The neck of a robot needs a cover in two halves, front and rear, 400 halves a year. Datum: pan axis and the top of the turntable on which the neck stands. The turntable lies in a well of 73 mm radius, whose rim stands up to 5.5 mm above it.

The bracket inside is 106 mm wide and has M3 threads at x ±41, 64 up, with seats 37 mm ahead of and behind the axis. The head tilts about a cross axis 79 up. Its hubs, 18 mm in diameter, come out at both sides and widen to 34 mm from x ±66. A hood in the head swings round the neck's top. Inside, the hood is 132 mm wide, with a 44 mm radius about the tilt axis and corners rounded by 16 mm. Cables leave upwards in the middle, over a width of up to 68 mm. Visitors see and touch this cover, and it must come off without removing the head's bearings.

If front and rear are the same piece, one mould makes all 400 halves a year. So everything is laid out to match itself after half a turn about the pan axis. I mould it in PC-ABS with 2.5 mm walls and 1° of draft, and paint it.

The hood's path gives the outline. The neck is 128 mm wide, and its top is a 42 mm radius about the tilt axis, so the gap stays at 2 mm at every tilt. The front corners are rounded by 14 mm.

At the seam each half has a notch 10 mm deep on both sides. The halves therefore close round the 18 mm hubs from front and rear. The notches run on to 19 mm below the tilt axis: with the head off its hubs, each half comes in 7.5 mm high, over the well's rim, and is then lowered. A notch in the top, 72 mm wide at the seam, lets the cables out.

Two bosses reach in to the bracket's seats. The M3 heads lie in 6.4 mm dimples, below the surface.

CAD program (CadQuery, mm):

```python
"""Neck shroud. The front half, toward -y; the rear half is the same piece.

The pan axis is x = y = 0. z counts from the floor under the robot: the turntable's top lies at z = 956.
"""

import math
import cadquery as cq


def tan(degrees):
    return math.tan(math.radians(degrees))


CLEAR = {3: 3.4, 4: 4.5, 5: 5.5, 6: 6.6, 8: 9}  # clearance holes for screws
NECK_W, NECK_DEEP, NECK_R, NECK_WALL = 128, 84, 14, 2.5
MOULD_DRAFT = 1
TURNTABLE_Z, TURNTABLE_T = 952, 4
TILT_Z = 1035
SHROUD_SCREW = (41, 1020)


def boss(d, length, draft=MOULD_DRAFT):
    """A moulded boss or pin, d across at its tip on z = 0; it widens toward its root, above."""
    return cq.Solid.makeCone(d / 2, d / 2 + length * tan(draft), length)


YOKE_LOW = TURNTABLE_Z + TURNTABLE_T
SHROUD_SEAT = NECK_DEEP / 2 - 2 * NECK_WALL


def neck_body(inset=0.0):
    """The neck in front of its seam, solid; its top is round about the tilt axis."""
    r = NECK_DEEP / 2 - inset
    side_view = (
        cq.Workplane("YZ")
        .moveTo(-0.1, YOKE_LOW - 5)
        .lineTo(-r, YOKE_LOW - 5)
        .lineTo(-r, TILT_Z)
        .threePointArc(
            (-r * math.sqrt(0.5), TILT_Z + r * math.sqrt(0.5)),
            (-0.1, TILT_Z + math.sqrt(r**2 - 0.1**2)),
        )
        .close()
        .extrude(NECK_W / 2 + 5, both=True)
    )
    # the sides lean in toward the front by the mould's draft
    back = NECK_W / 2 - inset / math.cos(math.radians(MOULD_DRAFT))
    front = back - 50 * tan(MOULD_DRAFT)
    plan = (
        cq.Workplane("XY", origin=(0, 0, YOKE_LOW - 50))
        .polyline([(-back, 0), (-front, -50), (front, -50), (back, 0)])
        .close()
        .extrude(200)
    )
    return (
        side_view.intersect(plan)
        .edges()
        .filter(lambda e: abs(e.Center().x) > 20 and e.Center().y < -5 and e.Center().z > YOKE_LOW)
        .fillet(NECK_R - inset)
    )


SHROUD_SCREWS = [(side * SHROUD_SCREW[0], SHROUD_SCREW[1]) for side in (1, -1)]


def at_screws(y):
    """The screws' places on a plane that faces the front."""
    return cq.Workplane("XZ", origin=(0, y, 0)).pushPoints(SHROUD_SCREWS)


screw_bosses = at_screws(-SHROUD_SEAT).eachpoint(
    lambda loc: boss(10, NECK_WALL + 1, 10).moved(loc), True
)
shroud_dimples = at_screws(-SHROUD_SEAT - NECK_WALL).eachpoint(
    lambda loc: boss(6.4, 4, 5).moved(loc), True
)
screw_holes = at_screws(-SHROUD_SEAT - NECK_WALL).circle(CLEAR[3] / 2).extrude(-5)

# clearance over the turntable, with draft
foot = (
    cq.Workplane("YZ")
    .polyline(
        [
            (0, YOKE_LOW + 0.3),
            (-50, YOKE_LOW + 0.3 + 50 * tan(MOULD_DRAFT)),
            (-50, YOKE_LOW - 20),
            (0, YOKE_LOW - 20),
        ]
    )
    .close()
    .extrude(NECK_W, both=True)
)

tilt_slot = (
    cq.Workplane("YZ")
    .center(1, TILT_Z - 4)
    .slot2D(8 + 22, 22, 90)
    .extrude(NECK_W, both=True)
)

way = (  # for the head's cables
    cq.Workplane("XY", origin=(0, 0, TILT_Z + 20))
    .polyline([(-36, 0), (-34, -14), (34, -14), (36, 0)])
    .close()
    .extrude(30)
    .edges("|Z")
    .edges("<Y")
    .fillet(8)
)

shroud = (
    neck_body()
    .cut(neck_body(NECK_WALL))
    .cut(foot)
    .union(screw_bosses)
    .cut(shroud_dimples)
    .cut(screw_holes)
    .cut(tilt_slot)
    .cut(way)
)

result = shroud
```
